A humanoid robot's upper arm ends in a flat face, 52 mm across, with an 18 mm recess and four M4 threads on a 36 mm circle (at 45° to the elbow's axis), and the elbow drive has to hang below it. The drive's axis lies 46 mm under that face, pointing outward; its mounting face is 31 mm outward from the arm's middle and looks outward, with a 45 mm spigot 2 mm high, six M3 threads (one straight down) on a 54 mm circle and a 3 mm pin on it, 45° to one side of straight down in the left arm and to the other side in the right. The drive is 62 mm across, reaches inward under the arm, and has a 37 mm output that turns 7 mm beyond the mounting face. Both the elbow and the arm's own twist can load the piece with 65 N m, and 100 are needed a year.

The elbow drive hangs beside and under the arm's end, which calls for an angle: a flange 50 mm across and 8 mm thick under the arm, and a ring 64 mm across and 6 mm thick that holds the drive's front.

They meet over a width of 36 mm. The arm's twist loads the 6 mm upright hardest: 65,000 / (0.3 x 36 x 6²) = 167 MPa in shear. That is too much for 6061, so the piece is milled from 7075-T6, with a 5.5 mm fillet in the corner.

A 17.96 mm spigot centres it in the arm's recess. The drive's top lies 46 - 31 - 8 = 7 mm below the flange, so the four M4 heads are sunk and go in before the drive.

The ring has a pin hole on each side of straight down. One piece therefore serves both arms, and each drive still fits only at its proper angle.

The model, in FreeCAD:

```python
"""Elbow mount. Under the upper arm (z = 0, z runs down), with the ring of the elbow drive."""

import math

import FreeCAD as App
import Part
from FreeCAD import Vector

UPPER_ARM, ELBOW_Y = 260, 38
CLEAR = {2: 2.4, 2.5: 2.9, 3: 3.4, 4: 4.5, 5: 5.5, 6: 6.6}
COUNTERBORE = {2: 4.2, 2.5: 5.2, 3: 6.2, 4: 7.6, 5: 9.2, 6: 10.6}
LEAD_IN = 0.3  # chamfer on bored seats
CLOCK_LOOSE = 3.03
CLOCKING = {"elbow": (45, 135)}  # where the mounting face's pin lies in each ring; a piece that serves both sides has a hole for each
SLIP = 0.04


class ARM:
    """A joint module. Depths count back from its output face."""
    od = 62
    face = 7  # mounting face
    spigot = 45
    mount = (3, 54, 6)  # thread, circle, count
    flange = 37
    ring = od / 2 + 1  # outer radius of the bracket ring that carries it


SPIGOT_HIGH = 2
PILOT_HIGH = 2
ARM_PLATE = 8
ROOT_FILLETS = {5: 3.2, 8: 5.5, 10: 5.5, 12: 5.5, 13: 7.5}
SLEEVE_END_D = 52
SLEEVE_END = 214
SLEEVE_SCREWS = (4, 36, 4)
WAYS = {"x": Vector(1, 0, 0), "z": Vector(0, 0, 1)}


def polar(radius, angle, centre=(0, 0)):
    return centre[0] + radius * math.cos(math.radians(angle)), centre[1] + radius * math.sin(math.radians(angle))


def bolt_circle(pattern, centre=(0, 0)):
    """The places of a pattern (thread, circle, count); none lies toward +x."""
    _, circle, count = pattern
    return [polar(circle / 2, 360 / count * (k + 0.5), centre) for k in range(count)]


def spot(view, place, depth):
    """A place in (y, z) or (x, y), at a depth along "x" or "z"."""
    return Vector(depth, *place) if view == "x" else Vector(*place, depth)


def holes(view, places, diameter, start, end):
    return [Part.makeCylinder(diameter / 2, abs(end - start), spot(view, p, min(start, end)), WAYS[view]) for p in places]


def lead_in(view, places, diameter, mouth, far):
    """Chamfers the mouths of holes that run toward far."""
    way = WAYS[view] * math.copysign(1, far - mouth)
    return [Part.makeCone(diameter / 2 + LEAD_IN, diameter / 2 - LEAD_IN, 2 * LEAD_IN, spot(view, p, mouth), way) for p in places]


def bored(view, places, diameter, mouth, far):
    """Seats with a lead-in."""
    return holes(view, places, diameter, mouth, far) + lead_in(view, places, diameter, mouth, far)


def counterbored(view, places, thread, head_side, far_side):
    """Holes for cap screws whose heads lie just under the face."""
    way = math.copysign(1, far_side - head_side)
    return (holes(view, places, CLEAR[thread], head_side, far_side)
            + holes(view, places, COUNTERBORE[thread], head_side, head_side + way * sunk(thread)))


def sunk(thread):
    return thread + 0.2


def drive_seat(view, drive, output_face, way, pins, centre=(0, 0)):
    """Spigot bore, screw holes and pin holes in a ring that carries a drive, whose output points toward way (1 or -1)."""
    face, front = output_face - way * drive.face, output_face - way
    cuts = holes(view, [centre], drive.flange + 2, face, front)
    cuts += bored(view, [centre], drive.spigot, face, face + way * (SPIGOT_HIGH + 0.2))
    cuts += counterbored(view, bolt_circle(drive.mount, centre), drive.mount[0], front, face)
    cuts += holes(view, [polar(drive.mount[1] / 2, angle, centre) for angle in pins], CLOCK_LOOSE, face, front)
    return cuts


def leaf(wheel, half, end, inner, radius):
    """One leg of an angle: a round end of radius wheel about the origin, necked to half the root's width on each side
    where it runs along +x to end, past the other leg's inner face."""
    neck = inner - 1.7 * radius
    fillet = radius + 0.7
    touch = math.atan2(half, neck) + math.acos(wheel / math.hypot(neck, half))  # where the flank leaves the round end
    angle = math.degrees(touch)
    centre = (neck + fillet * math.tan((math.pi / 2 - touch) / 2), half + fillet)
    flank = Vector(*polar(wheel, angle), 0)
    a, b, c = (Vector(*polar(fillet, t, centre), 0) for t in (angle - 180, angle / 2 - 135, -90))
    corner = Vector(end, half, 0)

    def across(p):
        return Vector(p.x, -p.y, 0)

    edges = [
        Part.Arc(across(flank), Vector(-wheel, 0, 0), flank),
        Part.LineSegment(flank, a),
        Part.Arc(a, b, c),
        Part.LineSegment(c, corner),
        Part.LineSegment(corner, across(corner)),
        Part.LineSegment(across(corner), across(c)),
        Part.Arc(across(c), across(b), across(a)),
        Part.LineSegment(across(a), across(flank)),
    ]
    return Part.Face(Part.Wire([e.toShape() for e in edges]))


def angle_piece(flange, thick, wheel, back, front, half):
    """A round flange on z = 0, and a round plate (z, radius) between x = back and front. half: half the width in y, where they meet."""
    (z, radius), r = wheel, ROOT_FILLETS[thick]
    base = leaf(flange, half, front, back, r).extrude(Vector(0, 0, thick))
    plate = leaf(radius, half, z, z - thick, r).extrude(Vector(0, 0, front - back))
    upright = App.Placement(Vector(back, 0, z), App.Rotation(Vector(0, 1, 0), 90))
    plate = plate.transformed(upright.toMatrix())

    low, high = Vector(back - r, -half, thick), Vector(back, -half, thick + r)
    bend = r * math.sqrt(0.5)
    middle = Vector(back - r + bend, -half, thick + r - bend)
    corners = [high, Vector(back + 1, -half, thick + r), Vector(back + 1, -half, thick - 1), Vector(back - r, -half, thick - 1), low]
    edges = [Part.Arc(low, middle, high).toShape()]
    edges += [Part.LineSegment(p, q).toShape() for p, q in zip(corners, corners[1:])]
    root = Part.Face(Part.Wire(edges)).extrude(Vector(0, 2 * half, 0))
    return base.fuse(plate).removeSplitter().fuse(root).removeSplitter()


back, front, deep = ELBOW_Y - ARM.face, ELBOW_Y - 1, UPPER_ARM - SLEEVE_END
part = angle_piece(SLEEVE_END_D / 2 - 1, ARM_PLATE, (deep, ARM.ring), back, front, 18)
part = part.fuse(Part.makeCylinder((18 - SLIP) / 2, PILOT_HIGH, Vector(0, 0, -PILOT_HIGH)))
cuts = counterbored("z", bolt_circle(SLEEVE_SCREWS), SLEEVE_SCREWS[0], ARM_PLATE, 0)
cuts += drive_seat("x", ARM, ELBOW_Y, 1, CLOCKING["elbow"], (0, deep))

result = part.cut(cuts).removeSplitter()
Part.show(result)
```
